In the nose of an underwater vehicle, this shelf carries instruments and holds the skin in shape. Here x is from the stern, y from the centre plane.

It is fixed to a frame whose fore face is at x 4359.5, with M8 screws at y ±200, and rests on two 19 mm knees at y ±200 with M8 threads at x 4420, 4560 and 4690. The skin's half breadth is 410·√(1 − ((x − 3620)/1380)^2.9). Wall and pads take 12 mm of that, and M6 skin screws come in square to the skin at x 4660, 4830 and 4920 on each side.

On top stand a post for camera and lamp (x 4701–4720, M8 at y ±40), a probe (M6 at x 4640, y 121 and 209) and a transducer (M6 at x 4578, y ±32). Cables rise through it between x 4420 and 4500, within y ±100. The load is 13 kg at 2 g, in sea water. Three a year.

The skin screws decide the shape. They arrive square to the skin, so the shelf's edge follows the waterline 12 mm inside it, and each M6 thread enters the edge at a right angle.

Laser cutting gives that curve at no extra cost in 6061-T6 plate. At 19.05 mm the edge leaves 6.5 mm of metal on each side of an M6 thread, and 5.5 mm beside the M8 threads at the frame. The load of 13 kg at 2 g, about 255 N, is small for such a plate on two knees.

The shelf reaches x 4950, 30 mm past the last skin screws. An opening of 140 × 240 mm behind the transducer lets the cables up, and a second one of 125 × 180 mm lies ahead of the post. The post's screws come from below and the knees' from above. All are countersunk, so nothing stands proud where instruments and cables have to go.

CAD program (CadQuery, mm):

```python
"""Sensor shelf."""

import math
import cadquery as cq

LENGTH = 5000
FLANK = 410  # half breadth between the pods
SEAM_X, BOW_X = 3020, 3620
BOW_FULLNESS = 2.9
CHIN_X = 4775
NECK_Z, NOSE_Z = 350, 720
WALL = 6
PAD = 6
STAND_OFF = WALL + PAD
PLATE = 19.05
HALF = PLATE / 2
BOW_FRAME = 4350
SHELF_Z, SHELF_SCREW_Y = 690, 200
SHELF_END = 4950
KNEE_SCREWS_X = (4420, 4560, 4690)
INSTRUMENTS = {  # x, y and diameter
    "CTD probe": (4640, 165, 60),
    "Acoustic transducer": (4578, 0, 36),
}
EAR_REACH = 14
OPTICS_X = 4720
OPTICS_W = 120
PITCH = {6: 1, 8: 1.25}
CLEARANCE = {8: 9}
SUNK_HEAD = 2.24  # ISO 10642
SIDES = (-1, 1)


def stem(z):
    """The bow's profile at the neck."""
    return LENGTH - (LENGTH - CHIN_X) * (1 - ((z - NECK_Z) / (NOSE_Z - NECK_Z)) ** 2) ** 5


LINES_X = SEAM_X - 60  # the bow's waterlines begin here


def waterline(u, z):
    """A point of a waterline, from starboard (u = -1) round the stem (0) to port (1)."""
    x = stem(z) - (stem(z) - LINES_X) * u * u
    share = max(x - BOW_X, 0) / (stem(z) - BOW_X)
    return cq.Vector(x, math.copysign(FLANK, u) * math.sqrt(1 - share**BOW_FULLNESS), z)


def outward(u, z):
    along = waterline(u + 1e-4, z) - waterline(u - 1e-4, z)
    return along.cross(waterline(u, z + 0.01) - waterline(u, z - 0.01)).normalized()


def on_bow(x, z, inside=STAND_OFF):
    """The point of the starboard skin that has x that far inside it, and the way out there."""
    normal = cq.Vector(0, -1, 0)
    for _ in range(4):
        u = -math.sqrt((stem(z) - x - inside * normal.x) / (stem(z) - LINES_X))
        normal = outward(u, z)
    return waterline(u, z), normal


SHELF_SCREWS_X = (4660, 4830, 4920)


def tapped(size, at, along, depth):
    """The cutter for a threaded hole, with its tap drill's run-out and point."""
    r = round(size - PITCH[size], 1) / 2
    deep = depth + 2.5 * PITCH[size]
    cutter = (
        cq.Workplane("XZ")
        .polyline([(0, -2), (size / 2, -2), (size / 2, depth), (r, depth), (r, deep), (0, deep + 0.6 * r)])
        .close()
        .revolve(360, (0, 0), (0, 1))
    )
    return cutter.val().moved(cq.Plane(origin=at, normal=along).location)


def span(u, v, radius):
    """A rounded opening between those limits."""
    return (
        cq.Workplane("XY", origin=((u[0] + u[1]) / 2, (v[0] + v[1]) / 2, 0))
        .box(u[1] - u[0], v[1] - v[0], 2 * PLATE)
        .edges("|Z")
        .fillet(radius)
    )


def shelf_outline(z):
    """Follows the waterline, so that the skin's screws go squarely into its edge."""
    start, end = BOW_FRAME + HALF, SHELF_END
    points = [p - n * STAND_OFF for p, n in (on_bow(end - (end - start) * (k / 8) ** 1.5, z) for k in range(9))]
    points = [(x, p.y) for x, p in zip([end, *(p.x for p in points[1:-1]), start], points)]
    port = [(x, -y) for x, y in reversed(points)]
    return (
        cq.Workplane("XY")
        .moveTo(*points[0])
        .spline(points[1:], includeCurrent=True)
        .lineTo(*port[0])
        .spline(port[1:], includeCurrent=True)
        .close()
    )


shelf = (
    shelf_outline(SHELF_Z)
    .extrude(HALF, both=True)
    .cut(span((BOW_FRAME + HALF + 35, 4535), (-120, 120), 30))
    .cut(span((OPTICS_X + 35, 4880), (-90, 90), 30))
)

# Flush M8 screws: the knees' from above, the optics post's from below
top = cq.Workplane("XY", origin=(0, 0, HALF))
underside = cq.Workplane(cq.Plane(origin=(0, 0, -HALF), xDir=(1, 0, 0), normal=(0, 0, -1)))
shelf = (
    shelf.copyWorkplane(top)
    .pushPoints([(x, side * SHELF_SCREW_Y) for x in KNEE_SCREWS_X for side in SIDES])
    .cskHole(CLEARANCE[8], SUNK_HEAD * 8, 90)
)
shelf = (
    shelf.copyWorkplane(underside)
    .pushPoints([(OPTICS_X - HALF, side * OPTICS_W / 3) for side in SIDES])
    .cskHole(CLEARANCE[8], SUNK_HEAD * 8, 90)
)

for side in SIDES:
    # The bow frame's screws
    shelf = shelf.cut(tapped(8, (BOW_FRAME + HALF, side * SHELF_SCREW_Y, 0), (1, 0, 0), 24))

    # The skin's screws
    for x in SHELF_SCREWS_X:
        spot, normal = on_bow(x, SHELF_Z)
        at = spot - normal * STAND_OFF
        shelf = shelf.cut(tapped(6, (at.x, side * at.y, at.z - SHELF_Z), (-normal.x, -side * normal.y, -normal.z), 16))

    # The instruments' ears
    for x, y, d in INSTRUMENTS.values():
        shelf = shelf.cut(tapped(6, (x, y + side * (d / 2 + EAR_REACH), HALF), (0, 0, -1), 12))

result = shelf
```
